This is the right wall of an overhead cable box, 432 wide and 406 high, open on top for a screwed lid. Yearly need: 1,000.

Dimensions in mm run from the duct wall's outer face (y) and the box's underside (z).

- It joins the floor and the 3 mm duct wall permanently. The floor has a flange 20 high at the far end.
- A removable end panel has its inner face at y 544. Its M5 screws sit 12 in from this wall's outer face, at z 35, 116, 197, 278 and 359.
- Lid screws, M5, sit 12 in from the outer face at y 91 and 455.
- The earth lug bolts inside with two M8 at y 519, z 214 and 262. It must pass 30 kA for three cycles into the wall.
- The installer may add a trade size 4 conduit at y 440, z 112. Until then the wall stays closed there.

Before the box is hung, its overhang bends the two sides together with an estimated 175 N m.

Strength hardly matters here. Half the overhang on a wall 406 deep and 2 thick gives 87,500 / (2 x 406² / 6) = 1.6 MPa. The 2 mm DC01 is there to fold, weld and hold nuts.

The blank is laser-cut and gets two inward folds, each reaching 20 mm from the outer face: a rim for the lid and a flange for the end panel. The flange runs from 21 to 400 mm up, clear of the floor's flange by 1 and of the rim. Reliefs 5 deep at its ends let it fold without tearing the sheet beside it.

Seven 6.4 mm holes take M5 clinch nuts, so lid and panel are screwed on from outside. Two 9 mm holes take the earth lug's M8 bolts; the steel under the lug is masked when the welded box is painted, to keep the contact bare. The place of the second conduit is left plain, since an unused hole would open the box.

CAD program (CadQuery, mm):

```python
"""Right side. The brief's y distances run toward -y here, and x = 0 is the middle of the box's width."""

import cadquery as cq

THICK = 2  # the box's sheet
CLEAR_M8 = 9
CLINCH_M5 = 6.4
BOX_W, BOX_L, BOX_H = 432, 546, 406
RIM = 20
RIM_SCREW = 12  # screw line from the outer face
PANEL_SCREW_Z = 35
PANEL_PITCH_Z = 81
PANEL_SCREW_ZS = [PANEL_SCREW_Z + k * PANEL_PITCH_Z for k in range(5)]
LID_SCREW_Y = 182
DUCT_WALL_T = 3
EARTH_Y, EARTH_Z = -480, 238  # the ground lug stands above the phase cables and the place of a second conduit
EARTH_PITCH = 24
EARTH_BOLT_ZS = [-EARTH_PITCH, EARTH_PITCH]
EARTH_BOLT_Y = 39
SIDES = (-1, 1)


def folded(plane, start, end):
    """The section of the side's sheet, running from start to end along its wall and then bent inward."""
    t = THICK if end > start else -THICK
    edge, bend = BOX_W / 2 - RIM, BOX_W / 2 - 2 * THICK
    return (
        plane.moveTo(BOX_W / 2, start)
        .lineTo(BOX_W / 2, end - 2 * t)
        .tangentArcPoint((bend, end), relative=False)
        .lineTo(edge, end)
        .lineTo(edge, end - t)
        .lineTo(bend, end - t)
        .tangentArcPoint((WALL_X, end - 2 * t), relative=False)
        .lineTo(WALL_X, start)
        .close()
    )


def drill(plane, spots, diameter, depth):
    """Holes square to the plane, reaching depth to both sides of it."""
    return plane.pushPoints(spots).circle(diameter / 2).extrude(depth, both=True)


SIDE_LID_SCREWS = [(BOX_W / 2 - RIM_SCREW, -BOX_L / 2 + sy * LID_SCREW_Y) for sy in SIDES]
EARTH_BOLTS = [(EARTH_Y - EARTH_BOLT_Y, EARTH_Z + z) for z in EARTH_BOLT_ZS]
RELIEF = 2.5  # depth of the reliefs beside a flange, in thicknesses
WALL_X = BOX_W / 2 - THICK  # inner face of the box's sides
PANEL_FLANGE_Y = 1.5 * THICK - BOX_L  # middle of the flanges that the end panel is screwed to
SIDE_FLANGE_ZS = (RIM + 1, BOX_H - 3 * THICK)
RIM_Z = BOX_H - THICK / 2


def box_side():
    """The side toward x, with a rim on top and a flange for the end panel."""
    x, y, (first, last) = WALL_X + THICK / 2, PANEL_FLANGE_Y, SIDE_FLANGE_ZS
    face, relief = y - THICK / 2, RELIEF * THICK
    wall = folded(cq.Workplane("XZ", origin=(0, face, 0)), 0, BOX_H).extrude(face + DUCT_WALL_T)
    notch = cq.Workplane("XY").box(THICK, 2 * relief, last - first + 2 * THICK).translate((x, face, (first + last) / 2))
    flange = folded(cq.Workplane("XY", origin=(0, 0, first)), face + relief, face).extrude(last - first)
    panel_screws = [(BOX_W / 2 - RIM_SCREW, z) for z in PANEL_SCREW_ZS]
    return (
        wall.cut(notch)
        .union(flange)
        .cut(drill(cq.Workplane("XZ", origin=(0, y, 0)), panel_screws, CLINCH_M5, THICK))
        .cut(drill(cq.Workplane("XY", origin=(0, 0, RIM_Z)), SIDE_LID_SCREWS, CLINCH_M5, THICK))
    )


result = box_side().cut(drill(cq.Workplane("YZ", origin=(WALL_X, 0, 0)), EARTH_BOLTS, CLEAR_M8, THICK))
```
